Screws in a transformer's upper frame press each coil down at four places. At each, a block must spread one screw's force over two concentric windings. Heights are from the coil's top, radii from its axis.

- Force: 7 kN when hot, at radius 200.5 mm, through a steel disc of 24 mm diameter, 6.35 mm thick.
- The frame's underside is at 77 mm.
- Two silicone pads, 33 x 40 x 5 mm with the long side radial, press on the windings at radii 163 and 235 mm. They must hold in the block while it is fitted and stand 3 mm proud.
- Between them an insulating cylinder, radius 193 to 198 mm, rises to 27 mm and must not be touched.
- The 10 kV winding's top disc lies 43 mm below the coil's top; the steel disc is earthed.
- Windings reach 165 °C.
- 3,600 a year.

The block is a short beam: the screw pushes near the middle and the pads carry the ends, 72 mm apart. They share the 7 kN almost equally, 3.4 kN inside and 3.6 kN outside.

It must also insulate, so it is glass-polyester laminate in a 200 °C grade. The plies stand upright, and the glass takes the bending.

A groove 16 mm wide and 27 mm deep straddles the cylinder's rim, about 2 mm clear at the nearest point. It costs height just where the beam works hardest, so the block is 65 mm high. The moment is 7,000 × 37.5 × 34.5 / 72 = 126 N m; on at least 40 x 36 mm that is under 15 MPa. The groove's round end eases the stress at its root.

The pad seats are 2 mm deep and 1 mm smaller than the pads, which therefore grip. The steel disc's seat is also only 2 mm deep: it stops the disc from wandering, yet keeps earthed metal 109 mm from the top disc.

CAD program (build123d, mm):

```python
"""Upper block. Its plies stand upright; the pressure screw bends it with 12 MPa, 20 at the root of the groove.
The coil's axis is at x = y = 0; z = 0 is the block's underside, 3 mm above the coil's top."""

from math import cos, radians
from build123d import *

GAUGE_Y = 170  # from the coil's axis to the line of the screw holes in the frame
COIL_Z, COIL_H = 325, 680
COIL_TOP = COIL_Z + COIL_H
BARRIER_TOP = 1032
UPPER_BLOCK_ANGLE = 32
BLOCK_W = 40
BLOCK_R = 135
UPPER_BLOCK_R = 258
PAD = (33, 40)
PAD_SEAT = 2
PAD_RADII = (163, 235)
PAD_R, PAD_TIGHT = 4, 1  # a pad is pushed into its seat and stays there while the block is fitted
UPPER_BLOCK_H = 65
PRESS_R = GAUGE_Y / cos(radians(UPPER_BLOCK_ANGLE))
THRUST_D = 24
THRUST_SEAT_D = THRUST_D + 1
RIM_GROOVE_W, RIM_GROOVE_R = 16, 195  # a block straddles the barrier's rim
UPPER_GROOVE = BARRIER_TOP - COIL_TOP
HANG = (Align.CENTER, Align.CENTER, Align.MAX)


def block(reach, height, pads, groove):
    """A radial block in front of the coil's axis, with the seats of a low-voltage and a high-voltage pad, and a round-bottomed groove between them."""
    with BuildPart() as part:
        with Locations((0, -BLOCK_R)):
            Box(BLOCK_W, reach - BLOCK_R, height, align=(Align.CENTER, Align.MAX, Align.MIN))
        with BuildSketch(Plane.XY.offset(pads)):
            with Locations(*((0, -r) for r in PAD_RADII)):
                RectangleRounded(PAD[0] - PAD_TIGHT, PAD[1] - PAD_TIGHT, PAD_R)
        extrude(amount=PAD_SEAT, both=True, mode=Mode.SUBTRACT)
        with BuildSketch(Plane.YZ):
            with Locations((-RIM_GROOVE_R, pads)):
                SlotOverall(2 * groove, RIM_GROOVE_W, rotation=90)
        extrude(amount=BLOCK_W / 2, both=True, mode=Mode.SUBTRACT)
    return part.part


with BuildPart() as part:
    add(block(UPPER_BLOCK_R, UPPER_BLOCK_H, 0, UPPER_GROOVE))
    with Locations((0, -PRESS_R, UPPER_BLOCK_H)):  # seat of the thrust disc
        Cylinder(THRUST_SEAT_D / 2, PAD_SEAT, align=HANG, mode=Mode.SUBTRACT)

result = part.part
```
